A robot's tower has an 80 mm square mast with electronics on its front and rear faces. This part holds them. Datum: middle of the mast's face, at the level of its foot plate, on which the part may stand; x across, z up, mm.

- Mast: slots at x ±20 for M5 slot nuts, at any height.
- Front face: a circuit board with M3 holes at (±50, 58) and (±50, 138), held 8 mm clear; a network switch with M4 holes at (±58, 208).
- Rear face: a 1.4 kg computer, 170 × 170 × 45, with M4 holes at (±60, 77) and (±60, 259).
- Units are fitted and removed from outside, with the mast behind.
- Everything stays within 130 mm of the mast's axis.
- Shocks to 3 g; dry indoor air.
- 40 a year, half for each face.

The two sets of holes do not collide, so one pattern serves both faces and I need only one part. It is laser-cut from 2 mm 5052-H32 and bent, as this alloy takes a 2.5 mm inner radius well.

The sheet is 180 mm wide and 290 mm high, which covers the computer's upper holes at 259 mm. It stands out 50 mm past each side of the mast. Along those free edges 20 mm flanges, turned away from the mast, stiffen it. Its front corners lie √(90² + 60²) = 108 mm from the axis.

Four M5 holes at x ±20, 15 mm from top and bottom, reach the slots. Nobody can hold a nut behind the sheet, so the units' holes are sized for clinched parts: 4.2 mm for M3 standoffs, 5.4 mm for M4 nuts. All lie outside the mast's ±40 mm, so the nuts' bodies have room at the back.

The part in OpenSCAD (millimetres):

```openscad
// Electronics rack.

$fn = 96;
eps = 0.01;

PLATE = 5;
DECK_Z = 222;
DECK_TOP = DECK_Z + PLATE;
MAST_PORT = 20;
FOOT_T = 10;
MAST_Z = DECK_TOP + FOOT_T;
RACK_W = 180;
RACK_H = 290;
RACK_T = 2;
RACK_FLANGE = 20;
RACK_Z = MAST_Z;  // the racks stand on the mast's foot
RACK_R = 2.5;     // inner radius of the bends
BOARD_PITCH = [100, 80];
BOARD_Z = 335;
SWITCH_L = 104;   // length between the ears
SWITCH_Z = 445;
COMPUTER_L = 170;
COMPUTER_Z = 405;
COMPUTER_ROW = 60;
EAR = 12;
CLEAR_M5 = 5.5;
SIDES = [1, -1];

// holes for self-clinching M3 standoffs and M4 nuts
STANDOFF_D = 4.2;
CLINCH_D = 5.4;

// A rounded outline, open towards the flanges' edges at y = low.
module outline(inset, radius, low) {
    hull() {
        for (side = SIDES)
            translate([side * (RACK_W / 2 - inset - radius), -inset - radius])
                circle(r = radius);
        translate([-RACK_W / 2 + inset, low])
            square([RACK_W - 2 * inset, 1]);
    }
}

// The section of the strip, bent to a channel.
module section() {
    difference() {
        outline(0, RACK_R + RACK_T, -RACK_FLANGE);
        outline(RACK_T, RACK_R, -RACK_FLANGE - eps);
    }
}

// A pair of holes through the web, at x to either side and at height z.
module holes(x, z, d) {
    for (side = SIDES)
        translate([side * x, -RACK_T / 2, z])
            rotate([90, 0, 0])
                cylinder(d = d, h = RACK_T + 2 * eps, center = true);
}

difference() {
    linear_extrude(RACK_H) section();

    // screws to the mast
    for (z = [15, RACK_H - 15])
        holes(MAST_PORT, z, CLEAR_M5);

    // standoffs of the board
    for (side = SIDES)
        holes(BOARD_PITCH[0] / 2, BOARD_Z - RACK_Z + side * BOARD_PITCH[1] / 2, STANDOFF_D);

    // nuts of the network switch
    holes((SWITCH_L + EAR) / 2, SWITCH_Z - RACK_Z, CLINCH_D);

    // nuts of the computer, which stands upright
    for (side = SIDES)
        holes(COMPUTER_ROW, COMPUTER_Z - RACK_Z + side * (COMPUTER_L + EAR) / 2, CLINCH_D);
}
```
